This wheel takes the motor's drive onto the intermediate shaft of a gripper's gear train. The motor's steel pinion has 12 teeth, module 0.3, shift +0.3, and a face 2.6 mm long; its axis is 6.9 mm away and the wheel must turn 2.83 times slower. The wheel is carried on a knurled steel seat, 2.62 mm across and 2 mm long, and stops against the end of a 4.4 mm pinion there. The lead screw's 8 mm collar turns beside it, 9.9 mm from axis to axis. It passes on up to 19 N mm in grease, and 800 are made each year.

A ratio of 2.83 from 12 teeth gives 34. Their shift of −0.3 balances the pinion's, so the centre distance stays at 0.3 × 46 / 2 = 6.9 mm. The tip circle is 10.62 mm, which passes the collar with 9.9 − 5.31 − 4 = 0.59 mm to spare. More teeth or a coarser module would soon use that up.

The wheel is brass, turned as a blank and hobbed, to run against the steel pinion. It is 2 mm wide, so the 2.6 mm pinion covers it with 0.3 mm over at each end.

The 2.60 mm bore is 0.02 mm under the seat, and the knurl bites into the brass to carry the torque. A 0.3 mm lead-in on the side that meets the shaft's pinion starts the press square. Below the teeth, 3.3 mm of solid web remains.

The model, in CadQuery:

```python
"""Idler wheel."""

import math
import cadquery as cq

LEAD_IN = 0.3  # the chamfer at a seat's mouth
MODULE, PRESSURE_ANGLE, BACKLASH = 0.3, 20, 0.02
IDLER_WHEEL = (34, -0.3)
IDLER_WHEEL_Z = (12.6, 14.6)
IDLER_SEAT_D = 2.6


def polar(radius, angle, centre=(0, 0)):
    return centre[0] + radius * math.cos(math.radians(angle)), centre[1] + radius * math.sin(math.radians(angle))


def tip_d(gear):
    return MODULE * (gear[0] + 2 + 2 * gear[1])


def seat(d):
    """The sizes of a bore with a lead-in at its mouth."""
    return d, d + 2 * LEAD_IN, 90


def gear_outline(gear):
    """Involute teeth, one of them on +x."""
    teeth, shift = gear
    angle = math.radians(PRESSURE_ANGLE)
    pitch, tip = MODULE * teeth / 2, tip_d(gear) / 2
    base, root = pitch * math.cos(angle), tip - 2.25 * MODULE
    half_tooth = (MODULE * (math.pi / 2 + 2 * shift * math.tan(angle)) - BACKLASH) / (2 * pitch) + math.tan(angle) - angle

    def flank(radius, side, turn):
        roll = math.acos(min(base / radius, 1))
        return polar(radius, turn + side * math.degrees(half_tooth - math.tan(roll) + roll))

    start = max(base, root - 0.05)
    radii = [start + (tip - start) * (k / 4) ** 1.5 for k in range(5)]
    step = 360 / teeth
    outline = cq.Workplane("XY").moveTo(*flank(root, -1, 0))
    for k in range(teeth):
        turn = k * step
        outline = (
            outline.lineTo(*flank(start, -1, turn))
            .spline([flank(r, -1, turn) for r in radii[1:]], includeCurrent=True)
            .threePointArc(polar(tip, turn), flank(tip, 1, turn))
            .spline([flank(r, 1, turn) for r in radii[-2::-1]], includeCurrent=True)
            .lineTo(*flank(root, 1, turn))
            .threePointArc(polar(root, turn + step / 2), flank(root, -1, turn + step))
        )
    return outline.close()


width = IDLER_WHEEL_Z[1] - IDLER_WHEEL_Z[0]
result = (
    gear_outline(IDLER_WHEEL)
    .extrude(width)
    .faces(">Z")
    .workplane(origin=(0, 0, width))
    .cskHole(*seat(IDLER_SEAT_D))
)
```
